Design the sleeve that closes one end of a push-in tube joint. It backs the gripping ring and guides the release button. Heights count outward from the face that backs the ring.

- Housing: 10.5 mm bore, widening at 45° from 0.15 to 0.35 mm height to 10.9 mm. From 3.1 mm its lip, 0.35 mm thick, is folded inward at 25° a side over 1.27 mm of height.
- Ring: 10.4 mm across, tooth roots at 8.8 mm. It rocks as it works, and its outer edge rises about 0.15 mm. A washer presses on its far side at 9.3 mm diameter.
- Button: 8.4 mm stem; two barbs 9.2 mm across and 0.7 mm long, whose outer faces stop at 2.8 mm. It travels 1.0 mm inward, until its flange reaches 5.7 mm. It snaps in at any roll angle.
- Loads: 135 N outward from ring and washer, 100 N inward from the button.
- Visible; wiped with detergent or ethanol.
- Yearly need: 400,000.

All the neighbours are round, so this is a turned piece, in free-cutting C360 brass with nickel plating for the end that shows.

The inner face is flat only out to 9.3 mm diameter, opposite the washer's edge, and then falls away at 14°. The ring gets a firm edge close to its tooth roots, and its rim has room to rise.

A 45° chamfer, 0.15 mm wide, on the 10.8 mm outside seats on the housing's 45° step, which takes the folding force and the 100 N press. Farther out, a 25° cone matches the folded lip and carries the 135 N. A 10.1 mm collar follows it.

The 8.55 mm bore guides the stem with 0.15 mm of play. Its groove is 9.4 mm across and 2.0 mm wide: barb 0.7 plus travel 1.0 leaves 0.3 mm spare. It runs all round, so roll angle does not matter. The end face at 5.7 mm is the button's stop.

CAD program (build123d, mm):

```python
"""Retaining sleeve. Backs the ring close to the teeth's roots, takes the lip on its cone, and guides the button on both sides of the groove for its barbs."""

from math import radians, tan
from build123d import *

GLAND_AT = 2.5
GLAND_W = 2.5
LIP_AT = 11.4
CRIMP_ANGLE = 25
SLEEVE_BORE, SLEEVE_D = 10.9, 10.8
BREAK = 0.1
CHAMFER = 0.3
WASHER_AT, WASHER_L = GLAND_AT + GLAND_W, 3.0
FUNNEL_D = 9.3
RING_AT, RING_T = WASHER_AT + WASHER_L, 0.15
RING_PLAY = 0.15  # end play between washer and sleeve
SLEEVE_AT, NECK_AT, COLLAR_AT, SLEEVE_END_AT = RING_AT + RING_T + RING_PLAY, 12.8, 13.0, 14.0
COLLAR_D, COLLAR_END_D = 10.1, 9.2
GUIDE_D, GROOVE_D, GROOVE_W, LEDGE_AT = 8.55, 9.4, 2.0, 11.1
BACK_D, RELIEF = FUNNEL_D, 0.15  # the backing edge, held to +-0.05, and the room for the dished rim outside it
CRIMP = radians(CRIMP_ANGLE)
CONE_AT = LIP_AT + (SLEEVE_BORE - SLEEVE_D) / 2 / tan(CRIMP)
NECK_D = SLEEVE_BORE - 2 * (NECK_AT - LIP_AT) * tan(CRIMP)


def corners(section, *points):
    """The corners of a half section at the given (radius, height) points."""
    return [section.vertices().sort_by_distance(point)[0] for point in points]


cone, neck, collar, end, ledge = (at - SLEEVE_AT for at in (CONE_AT, NECK_AT, COLLAR_AT, SLEEVE_END_AT, LEDGE_AT))
with BuildPart() as sleeve:
    with BuildSketch(Plane.XZ) as section:
        Polygon(
            (GUIDE_D / 2, 0), (BACK_D / 2, 0), (SLEEVE_D / 2 - CHAMFER + RELIEF, RELIEF), (SLEEVE_D / 2, CHAMFER),
            (SLEEVE_D / 2, cone), (NECK_D / 2, neck), (COLLAR_D / 2, collar),
            (COLLAR_END_D / 2, end), (GUIDE_D / 2, end), align=None)
        chamfer(corners(section, (GUIDE_D / 2, end)), BREAK)
        with Locations((0, ledge)):
            Rectangle(GROOVE_D / 2, GROOVE_W, align=(Align.MIN, Align.MAX), mode=Mode.SUBTRACT)
    revolve(axis=Axis.Z)

result = sleeve.part
```
